Between the front of a robot's wrist and its turning tool flange, a reducer lies open to weld spatter, and this piece covers it. Take the wrist's front face as datum: it is 70 mm square with 5 mm corners, a Ø62 recess and four M4 threads at ±28 mm. The reducer's fixed nose, Ø49, stands out of it by 7 mm. The tool flange, Ø62, turns 8.5 mm in front of the face and must not rub. The piece's fastening must stay within reach with that flange in place. To set the joint's zero, a 4 mm gauge key is pushed in from the side, into a slot in the flange's back, 4 mm wide and 4 mm deep, that starts 27 mm from the axis, and it must lock the flange to this piece. No other load acts on it. The yearly number is 300.

There are 8.5 mm between the wrist and the turning flange. An 8 mm plate fills them but for a 0.5 mm gap, too narrow for most spatter. I mill it from 6061-T6 flat bar, 70 mm square like the wrist, then tumble and paint it, with the bore and the slot masked: 0.06 mm of paint on each wall would leave the 4 mm key only 3.88 mm, and take up most of the bore's play.

The Ø49.2 bore fits round the reducer's nose with 0.1 mm to spare. This closes the recess without a seal.

The four screws stand 39.6 mm from the axis, outside the flange's 31 mm, so a driver passes beside it. Their seats are 4 mm deep, which sinks the M4 heads flush. At Ø18 the seats run out through the corners and leave them scalloped, open for the tool and easy to clean.

A slot 4 mm wide and 2 mm deep runs from 27 mm out to the edge. The gauge key must be 6 mm high, to lie partly in it and partly in the flange: the flange's slot is 4 mm deep, and could swallow a 4 mm square key whole. With the 0.5 mm gap the two slots are 6.5 mm from floor to floor, so at least 1.5 mm of a 6 mm key stays in this piece.

The part in CadQuery (millimetres):

```python
"""Wrist cap."""

import cadquery as cq

CLEAR = {4: 4.5}

ZERO_KEY = 4
FLAT_NOSE = 49
BODY_HALF = 35
BODY_EDGE = 5
CAP_T = 8
CAP_EDGE = 1
CAP_SPOTS = [(u, v) for u in (-28, 28) for v in (-28, 28)]
ZERO_SLOT_R = 27
CAP_SLOT_DEPTH = 2
BORE = FLAT_NOSE + 0.2
BORE_LEAD = 0.5  # lead-in chamfer

zero_slot = (
    cq.Workplane("XY", origin=(0, ZERO_SLOT_R + 7, CAP_T - CAP_SLOT_DEPTH))
    .rect(ZERO_KEY, 14)
    .extrude(CAP_SLOT_DEPTH)
    .edges("|Z")
    .fillet(1.6)
)

cap = (
    cq.Workplane("XY")
    .box(2 * BODY_HALF, 2 * BODY_HALF, CAP_T, centered=(True, True, False))
    .edges("|Z")
    .fillet(BODY_EDGE)
    .faces(">Z")
    .edges()
    .chamfer(CAP_EDGE)
    .faces(">Z")
    .workplane(origin=(0, 0, CAP_T))
    .cskHole(BORE, BORE + 2 * BORE_LEAD, 90)
    .pushPoints(CAP_SPOTS)
    .cboreHole(CLEAR[4], 18, 4)  # the screws' seats scallop the corners
    .cut(zero_slot)
)

result = cap
```
